Four equal posts carry a camera platform above the hub of a drone.
- They stand between two flat 2 mm plates whose facing sides are 50 mm apart.
- Both plates have 3.4 mm holes on a rectangle, 30 mm across and 18 mm fore and aft. An M3 × 8 screw comes through each plate into each post.
- The platform with its camera weighs about 0.15 kg. Its mass centre is 60 mm ahead of the middle of the posts.
- Landings reach 3 g, and rotor vibration is constant.
- Camera leads are tied along two of the posts and must not chafe.
- The posts must be equal in length, so that the platform is not strained.
- 40 a year, used outdoors.

At 3 g the platform weighs 0.15 × 9.81 × 3 = 4.4 N. Because it overhangs, the front pair is pressed with 4.4 × 69 / 18 = 17 N and the rear pair pulled with about 13 N. These are tiny loads for metal, so the thread decides the diameter. A 6 mm bar leaves 1.5 mm of wall round an M3 thread.

I turn the post from 6061-T6 and face it to 50 mm, which keeps the four alike. An M3 × 8 screw reaches 6 mm past a 2 mm plate, so each end is tapped 8 mm deep, with 2 mm more of drilled core for the tap's point. The middle 30 mm stays solid, which saves deep drilling. It hardly adds stiffness: a 2.5 mm core right through would cost (2.5 / 6)⁴ = 3%. Against vibration, the screws are set with medium threadlocker.

It is round rather than hexagonal, so the tied leads lie on no corner. The end edges get a 0.3 mm chamfer, and the post is anodised.

The model, in build123d:

```python
"""Camera post."""

from build123d import *

LEAD_IN = 0.3
SPACER_D = 6
POST_L = 50
POST_THREAD = 8
FLOOR = (Align.CENTER, Align.CENTER, Align.MIN)

with BuildPart() as post:
    Cylinder(SPACER_D / 2, POST_L, align=FLOOR)
    chamfer(post.edges().filter_by(GeomType.CIRCLE), LEAD_IN)
    with Locations((0, 0, 0), (0, 0, POST_L - POST_THREAD)):
        Cylinder(1.5, POST_THREAD, align=FLOOR, mode=Mode.SUBTRACT)  # M3
    with Locations((0, 0, POST_THREAD), (0, 0, POST_L - POST_THREAD - 2)):
        Cylinder(1.25, 2, align=FLOOR, mode=Mode.SUBTRACT)

result = post.part
```
